An upright inside an X-ray positioner's column carries the lift, from a base plate 15.9 mm above the floor to a head plate at 2,040. Heights are from the floor, x from the column's middle. Its front and rear faces lie 160 mm apart, its sides 200. In front, two 40 mm rail pads at x ±66 have M8 holes at 290, 350 and every 80 from 445 to 1,965; M12 × 1 switches sit at x 24, heights 415 and 1,994. Behind, M5 screws come at x ±70 (620, 1,300, 1,980) and ±80 (84, 345), with 24 mm for leads at x 0, 345. Back from the front face, M5 screws hold equipment on the left at 129 (1,148, 1,172), 38 and 88 (350), 22 and 138 (95); on the right at 33 and 87 (1,295), 18 and 102 (1,394, 1,506). Bending reaches 3.1 kN m forward and 0.8 sideways. Yearly need: 200.

The four mounting faces already describe a rectangle, so a 200 × 160 steel box section gives them all with no fabrication. I saw it square to 2,024 mm, to stand between the two plates. Stockholders seldom keep 200 × 160, so a mill has to roll it to order: 200 uprights take 405 m a year, about 11 tonnes, and the mill's smallest run must be asked before any is ordered. The faces fix the size, so if that run is too large, I fold two channels from 5 mm plate and weld them into the same box down the middle of front and rear, with the seams ground flush.

The wall is 5 mm. At the weakest section, where the lead hole and the second row of pad holes come together near 345 mm, 3.1 kN m over about 164 cm³ gives 19 MPa, and the sideways moment adds 4. Strength is no issue. The wall also gives an M5 screw six turns of thread and an M12 × 1 switch five, so equipment screws straight into it with no inserts.

Behind the pads the holes are 11 mm, not threaded: the drill and tap for the M8 rail screws run out into them. The other screw holes are tapped in a jig from outside, because the inside of a closed box can't be reached with a nut.

CAD program (FreeCAD, mm):

```python
"""Column core. z is the height above the floor; y runs toward the rear, and the front face lies at y = 240."""

import FreeCAD as App
import Part
from FreeCAD import Vector

THICK_PLATE = 15.88
CORE_HALF, CORE_Y, CORE_WALL, CORE_CORNER, CORE_TOP = 100, (240, 400), 5, 8, 2040
LIFT_RAIL_X, LIFT_RAIL_Z = 66, (405, 2005)
LIFT_RAIL_HOLES = [LIFT_RAIL_Z[0] + 40 + 80 * k for k in range(20)]
LIFT_BRACKET_HOLES = [(x, z) for x in (-LIFT_RAIL_X, LIFT_RAIL_X) for z in (290, 350)]
PAD_HOLES = LIFT_RAIL_HOLES + [z for x, z in LIFT_BRACKET_HOLES if x > 0]
LIFT_SWITCH_X = 24
LIFT_SWITCH_Z = (415, 1994)
REAR_SCREWS = [(x, z) for x in (-70, 70) for z in (620, 1300, 1980)]
GEAR_SCREWS = [(x, z) for x in (-80, 80) for z in (84, 345)]
BACKUP_SCREWS = [(262, 95), (378, 95)]
LEAD_HOLE_Z = 345
HARNESS_BOX_SCREWS = [(278, 350), (328, 350)]
LOOP_CLAMP_SCREWS, HOSE_CLAMP_SCREWS = [(369, 1148), (369, 1172)], [(273, 1295), (327, 1295)]  # on the core's sides: y, z
HOSE_PORT = (300, 1450)
HOSE_POSTS = [(u, v) for u in (-42, 42) for v in (-56, 56)]
X, Y = Vector(1, 0, 0), Vector(0, 1, 0)


def span(half):
    return (-half, half)


def on_y(points, y):
    return [(p[0], y, p[1]) for p in points]


def on_x(points, x):
    return [(x, p[0], p[1]) for p in points]


def drill(shape, points, out, d, depth):
    """Holes from points on the face that looks along out."""
    # 1 mm over at each end, for a clean cut through the wall
    return shape.cut([Part.makeCylinder(d / 2, depth + 2, Vector(*p) + out, out * -1) for p in points])


def prism(x, y, r, along):
    """An upright block with its four upright edges rounded."""
    block = Part.makeBox(x[1] - x[0], y[1] - y[0], along[1] - along[0], Vector(x[0], y[0], along[0]))
    return block.makeFillet(r, [e for e in block.Edges if e.BoundBox.ZLength > 1])


core = prism(span(CORE_HALF), CORE_Y, CORE_CORNER, (THICK_PLATE, CORE_TOP))
core = core.cut(prism(span(CORE_HALF - CORE_WALL), (CORE_Y[0] + CORE_WALL, CORE_Y[1] - CORE_WALL),
                      CORE_CORNER - CORE_WALL, (THICK_PLATE, CORE_TOP)))
core = drill(core, [(LIFT_SWITCH_X, CORE_Y[0], z) for z in LIFT_SWITCH_Z], Y * -1, 12, CORE_WALL)  # M12 x 1
core = drill(core, [(x, CORE_Y[0], z) for x in span(LIFT_RAIL_X) for z in PAD_HOLES], Y * -1, 11, CORE_WALL)  # drill and tap run out behind the pads
core = drill(core, on_x(LOOP_CLAMP_SCREWS + HARNESS_BOX_SCREWS + BACKUP_SCREWS, -CORE_HALF), X * -1, 5, CORE_WALL)
core = drill(core, on_x(HOSE_CLAMP_SCREWS + [(HOSE_PORT[0] + u, HOSE_PORT[1] + v) for u, v in HOSE_POSTS], CORE_HALF), X, 5, CORE_WALL)
core = drill(core, on_y(REAR_SCREWS + GEAR_SCREWS, CORE_Y[1]), Y, 5, CORE_WALL)
core = drill(core, [(0, CORE_Y[1], LEAD_HOLE_Z)], Y, 24, CORE_WALL)  # leads come out here, at the rear

result = core
Part.show(result)
```
